A lifting column rises through the flat top of an equipment cabinet, and the gap round it must be closed against spilt drinks and cleaning fluid.

The column is an anodised square tube, 140 mm across with 10 mm corner radii. It travels 300 mm at 12 mm/s, many times a day, and may wander 0.1 mm sideways. The opening in the cabinet's top is 146 mm square with 13 mm corners, on the same centre. Round the opening the top is flat for at least 60 mm. Further out it has a raised edge 4 mm high at the front and both sides, and at the rear it slopes down, so that liquid runs off. Where the floor leans, liquid can still stand up to 4 mm deep against the edge.

The part stays on the cabinet while the column slides through it. It must not grip hard enough to load the lift. 100 a year.

The seal has to stay dry on top when 4 mm of liquid stands round it, so I give it a frame 6 mm thick. Liquid then runs off at the rear, or at worst spills over the cabinet's raised edge, before it reaches the column.

It is a plain square frame with a 1 mm sheet of the same outline glued on top. Both are laser-cut from rubber sheet, which needs no mould for 100 pieces. The frame's opening is 146 mm with 13 mm corners, like the cabinet's, and stays clear of the column. The sheet's opening is 136 mm, so it overlaps the tube by 2 mm a side. Its free 5 mm turn up against the column as a lip when the seal is pushed down over the tube. The lip's corners have an 8 mm radius to follow the tube's 10 mm.

The outside is 162 mm square with 20 mm corners. This gives 8 mm of flat all round the 146 mm opening for the adhesive. Only the lip reaches over the gap.

A frame alone, with an opening of 139.6 mm that presses on the column by 0.2 mm a side, would miss two needs. Its edge is squeezed, not bent: in rubber of 50 Shore A, about 2.5 MPa, 0.2 mm on a width of 11.2 mm, over an edge 6 mm thick and 543 mm long, gives about 150 N. With dry friction of 0.5 to 1 the lift would have to drag 75 to 150 N. And an extruded tube this wide can be 0.5 mm or more under size, which takes 0.25 mm off each side and would open a gap.

The lip bends instead. It stands about 4 mm high, with a radius of about 2 mm at its root, so each millimetre of its length presses with 2.5 x 1³ / 12 / 2 / 4 = 0.026 N, which makes 14 N on 543 mm. The corners, stretched from a radius of 8 mm to 10 mm, add about 7 N. With the same friction these 21 N drag with 10 to 21 N. On the way down friction draws the lip tighter, and where it reaches 1 the drag can rise to about 60 N. That is 4% of the lift's 1500 N. Friction above 1 could turn the lip over on the way down; it would still close the gap, and the next lift would turn it up again. An undersize tube and the wander take 0.25 + 0.1 = 0.35 mm of the 2 mm overlap, and leave 1.65 mm.

The model below shows the sheet flat, as it is cut.

The model, in build123d:

```python
"""Column seal. Its underside lies on the cabinet's flat top, at z = 604; z = 0 is the floor, and the column's axis is x = y = 0."""

from functools import cache
from build123d import *

COVER_DECK = 604
COLUMN_SEAL, COLUMN_SEAL_T, COLUMN_GAP = 162, 6, 3  # a frame that stands higher than the cover's rim, and its gap to the column
COLUMN_LIP_T, WIPE = 1, 2  # the sheet on top of it, and how far its lip overlaps the column
COLUMN = 140
COLUMN_R = 10
HERE = Location()


def rect(u0, u1, v0, v1, r=0):
    with BuildSketch() as sketch:
        with Locations(((u0 + u1) / 2, (v0 + v1) / 2)):
            RectangleRounded(abs(u1 - u0), abs(v1 - v0), r) if r else Rectangle(abs(u1 - u0), abs(v1 - v0))
    return sketch.sketch


def centred(size, at=(0, 0), r=0):
    return rect(at[0] - size[0] / 2, at[0] + size[0] / 2, at[1] - size[1] / 2, at[1] + size[1] / 2, r)


def pad(shape, axis, a, b, mode=Mode.ADD, on=HERE):
    """Extrudes a sketch of the other two coordinates from a to b along an axis."""
    low, high = min(a, b), max(a, b)
    plane = {"x": Plane.YZ.offset(low), "y": Plane.XZ.offset(-high), "z": Plane.XY.offset(low)}[axis]
    plane = Plane(on * plane.location)
    extrude([plane * face for face in shape.faces()], high - low, dir=plane.z_dir, mode=mode)


def column_seal_plan(gap):
    """The seal's outline, with an opening that leaves this gap round the column, or overlaps it if negative."""
    return centred((COLUMN_SEAL, COLUMN_SEAL), r=2 * COLUMN_R) - centred((COLUMN + 2 * gap, COLUMN + 2 * gap), r=COLUMN_R + gap)


@cache
def make_column_seal():
    top = COVER_DECK + COLUMN_SEAL_T
    with BuildPart() as seal:
        pad(column_seal_plan(COLUMN_GAP), "z", COVER_DECK, top)
        pad(column_seal_plan(-WIPE), "z", top, top + COLUMN_LIP_T)  # drawn flat, as cut; its free edge turns up against the column
    return seal.part


result = make_column_seal()
```
